A printed plastic hood covers a winch motor on an open deck and must keep splashes out. It is held to a flat plastic plate by six M3 screws in two rows 62 mm apart, up to 57 mm apart in the row. Round the inside of its mouth runs a step 2 mm deep, 52.4 × 140.4 mm outside with 13.2 mm corners; the cavity within it is 45 × 133 mm with 9.5 mm corners. Design the seal for that step. The hood comes off for service, the printed face is slightly rough, and 15 are needed a year.

Splashes, a rough face and widely spaced screws call for a soft seal. Solid rubber would need enough force to bow the hood between its screws, so I use closed-cell foam, which follows the surface and does not soak up water.

The step is 2 mm deep. Foam 3 mm thick is squeezed by a third when the hood's rim meets the plate, and the rim stops it from being crushed further.

The ring is 52 × 140 mm outside with 13 mm corners, 0.2 mm a side smaller than the step, so it drops in without buckling. Inside it follows the cavity, 45 × 133 mm, which makes it 3.5 mm wide all round. It lies between the two rows of screws, so it needs no holes. A laser cuts it from sheet in one closed piece, with no joint to leak and no die to pay for.

The model, in CadQuery:

```python
"""Hood gasket."""

import cadquery as cq

GASKET_W = 3.5
GASKET_T = 3
CASE_WALL = 2.5
HOOD_HALF = 25
HOOD_END = -113
HOOD_CORNER = 12


def motor_room(grow, high):
    """The hood's outline, about the gearmotor's output shaft."""
    return (
        cq.Workplane("XY", origin=(0, (HOOD_END + HOOD_HALF) / 2, 0))
        .rect(2 * (HOOD_HALF + grow), HOOD_HALF - HOOD_END + 2 * grow)
        .extrude(high)
        .edges("|Z")
        .fillet(HOOD_CORNER + grow)
    )


gasket = motor_room(GASKET_W - CASE_WALL, GASKET_T).cut(motor_room(-CASE_WALL, GASKET_T))

result = gasket
```
